Therapists reset the forearm length of a rehabilitation robot for each patient by loosening six M4 screws, sliding the hand's frame and tightening again. This part receives those screws.

- The screws come up through an aluminium rail in two rows 14 mm apart, three to a row at 10 mm pitch.
- They run in slots 4.2 mm wide. The rail is 28 mm wide, and its flat top is the part's seat.
- At full travel the rail ends 7 mm beyond the last pair of screws.
- The screws stand 8 mm out of the rail.
- The part moves along with the screws and must not need a spanner.
- The clamp holds 150 N along the rail.
- The threads are used many times a day. 50 a year.

Six loose nuts would each need holding, so one plate takes all six threads. It can't turn, because the screws in the two slots hold it.

Wear decides the material. Threads that are undone for every patient would soon strip in aluminium, so the plate is stainless 304, which also needs no coating. It is laser-cut, drilled and tapped.

- 5 mm of thickness gives seven turns of M4 thread, and the 8 mm of screw passes fully through.
- At 30 mm long it reaches 5 mm past the outer screws, which stays on the rail at full travel.
- At 22 mm wide it bridges both slots and keeps inside the rail's edges.
- Even at 1 kN a screw, friction of 0.15 holds 900 N against the 150 N asked.

The part in FreeCAD (millimetres):

```python
"""Grip nut."""

import FreeCAD as App
import Part
from FreeCAD import Vector

DOWN = Vector(0, 0, -1)
GRIP_NUT = (30, 22, 5)
GRIP_SCREWS = [(x, y) for x in (250, 260, 270) for y in (-7, 7)]


def tapped(spots, along, m, depth):
    return [Part.makeCylinder(m / 2, depth, at, along) for at in spots]


def pad(size, radius=3):
    box = Part.makeBox(*size, Vector(-size[0] / 2, -size[1] / 2, 0))
    corners = [e for e in box.Edges if e.BoundBox.ZLength > size[2] / 2]
    return box.makeFillet(radius, corners)


GRIP_NUT_X = GRIP_SCREWS[2][0]
GRIP_NUT_HOLES = tapped([Vector(x - GRIP_NUT_X, y, GRIP_NUT[2]) for x, y in GRIP_SCREWS], DOWN, 4, GRIP_NUT[2])

piece = pad(GRIP_NUT).cut(Part.makeCompound(GRIP_NUT_HOLES))

result = piece
Part.show(result)
```
